Please design the rear wall of a machine base. It closes the space between the deck's underside and the bottom of the side walls: 180 mm high and 950 mm wide over the sides, whose ends butt against it.

Three circular panel connectors come through it: mains, host and pump. Each has an M20 x 1.5 thread, a hexagon of 27 mm across flats outside and a nut of 30 across flats inside. They sit 74 mm above the lower edge, at the middle and 60 mm to each side. Someone plugs cables in by hand, so the wall must not flex when a plug is pushed or twisted.

Leave the wall open on both sides of the connectors, for air and for a hand. It stands indoors in a clean room. Sixty a year.

The wall stiffens the base's end and holds three connectors. It is a flat plate of S235, 950 x 180 x 6 mm, laser-cut and welded to deck and sides along its edges. Thin sheet would need a folded rim to stay flat; at 6 mm the plain edge is enough and welds easily to its neighbours.

The connector holes are 20.5 mm, a free fit for the M20 threads. At 60 mm apart, two nuts of 30 mm across flats leave about 25 mm between their corners for a spanner.

Two windows of 240 x 90 mm, centred 220 mm from the middle, give the openings asked for. They start 30 mm beyond the outer connector holes, so the nuts still bear on solid plate. Above and below them 45 mm of plate remains. Their corners have a radius of 20 mm.

The model, in CadQuery:

```python
"""Base rear. z = 0 is the floor, 76 below the wall's lower edge; y = 0 is its inner face."""

import cadquery as cq

BASE_W = 950
BASE_LOW = 76
DECK_Z = 262
PLATE = 6
WEB_H = DECK_Z - PLATE - BASE_LOW
INLETS = [(x, 150) for x in (-60, 0, 60)]

plate = (
    cq.Workplane("XZ")
    .center(0, BASE_LOW + WEB_H / 2)
    .rect(BASE_W, WEB_H)
    .extrude(-PLATE)
)
windows = (
    cq.Workplane("XZ")
    .pushPoints([(x, BASE_LOW + WEB_H / 2) for x in (-220, 220)])
    .rect(240, 90)
    .extrude(-PLATE)
    .edges("|Y")
    .fillet(20)
)
inlets = cq.Workplane("XZ").pushPoints(INLETS).circle(20.5 / 2).extrude(-PLATE)

result = plate.cut(windows).cut(inlets)
```
